Before the turntable moves, a drip shield swings under the wet sleeves. This arm joins the shield to its motor.

Datum is the motor's upright 5 mm shaft, which has a flat; the axes turn with the arm. The shield is a sheet with holes for M3 at (10, -14) and (31, -14), and its underside lies 9.7 mm above the motor's bracket. It weighs 0.12 kg, with its centre at (65, -89) and its farthest corner 199 mm from the shaft. The sleeves' tips are 13 mm above it.

The arm turns 63 degrees, clockwise from above. A curved slot in the bracket, at 22 mm radius, takes a 3 mm pin at (0, 22) as the end stop, and the motor can press it there with 0.5 N m. Screw heads stand 2.5 mm above the bracket. An optical sensor below looks up at (30, -6.6) with the arm at rest, and must lose sight of it within 2 degrees. Drops and ethanol reach it. 400 a year.

Four things share this arm: a shaft, a sheet, a stop pin and a sensor. I mill it from 6061-T6 and anodise it.

It is 6 mm thick, which leaves 1.2 mm above the bracket's screw heads. The bore is 5.02 mm. Play of 0.02 mm over 6 mm can tilt the shield by 0.7 mm at its far corner, little against the 13 mm below the sleeves. An M3 set screw from the side presses on the shaft's flat and fixes the angle.

The outline follows its tasks. A foot along y = -18.5 has the two M3 threads for the shield, 21 mm apart. A lobe that narrows to 8 mm carries the stop pin, pressed into 2.98 mm. The pin takes 0.5 / 0.022 = 23 N.

The sloping edge between foot and hub passes 0.9 mm beyond the sensor's spot. At 31 mm from the shaft, the arm uncovers the spot after about 1.8 degrees. The corners have a 3.5 mm radius.

The part in FreeCAD (millimetres):

```python
"""Shield arm."""

import FreeCAD as App
import Part
from FreeCAD import Vector

DOWEL_TIGHT = 2.98
SHIELD_SCREWS = [(10, -14), (31, -14)]
STOP_R = 22


def bore(x, y, d):
    """A hole right through the arm, to be subtracted."""
    return Part.makeCylinder(d / 2, 8, Vector(x, y, -1))


points = [(-9, -6), (4, -18.5), (37, -18.5), (37, -9), (7, 6), (4, STOP_R + 4), (-4, STOP_R + 4), (-9, 6)]
outline = Part.makePolygon([Vector(x, y, 0) for x, y in points + points[:1]])
arm = Part.Face(outline).extrude(Vector(0, 0, 6))
arm = arm.makeFillet(3.5, [e for e in arm.Edges if e.BoundBox.ZLength > 5])

holes = [bore(0, 0, 5.02), bore(0, STOP_R, DOWEL_TIGHT)] + [bore(x, y, 3) for x, y in SHIELD_SCREWS]
holes.append(Part.makeCylinder(3 / 2, 9, Vector(-9, 0, 3), Vector(1, 0, 0)))

result = arm.cut(holes)
Part.show(result)
```
